Inside the head of a table robot, an ultrasonic sensor has to be held behind the face by its two cans, 16 mm across, 12 mm long and 26 mm apart, with a circuit board 45 x 20 mm behind them that carries parts up to 3.5 mm high on its front. The holder is glued to the back of the face, which is 56 mm wide between the head's sides; the cans lie 12 mm above the face's middle, and a lid takes the space from 23 mm above the middle upward. The face's eye openings are slightly larger than the cans at their corners, so the holder shows there; one is needed a year.

Holding the sensor by its cans puts the eyes exactly where the openings are and leaves the circuit board free.

The frame is one strip of 5 mm foam board, 56 mm long, so the head's sides centre it. At 22 mm high and centred on the cans it reaches up to the lid's space and no further. It has two 16.4 mm holes at 26 mm pitch. With 0.2 mm of play round each can, a little glue fixes the sensor. The strip keeps 2.8 mm of board above and below the holes and 9.6 mm between them.

It grips the front 5 mm of the 12 mm cans, so 7 mm stays free before the circuit board, twice the height of the parts on it.

The board stock is black, because the frame shows in the corners of the eyes, and it needs no paint.

The part in CadQuery (millimetres):

```python
"""Eye frame. The origin lies midway between the two cans, 12 mm above the face's middle."""

import cadquery as cq

T = 5
SEAT_PLAY = 0.2  # round what a cut opening locates
HEAD_W = 66
FACE_W = HEAD_W - 2 * T
EYE_PITCH = 26
EYE_FRAME_H = 22  # black frame behind the face, which holds the sensor by its cans
CAN_D = 16

result = (
    cq.Workplane("XY")
    .rect(FACE_W, EYE_FRAME_H)
    .pushPoints([(-EYE_PITCH / 2, 0), (EYE_PITCH / 2, 0)])
    .circle(CAN_D / 2 + SEAT_PLAY)
    .extrude(T)
)
```
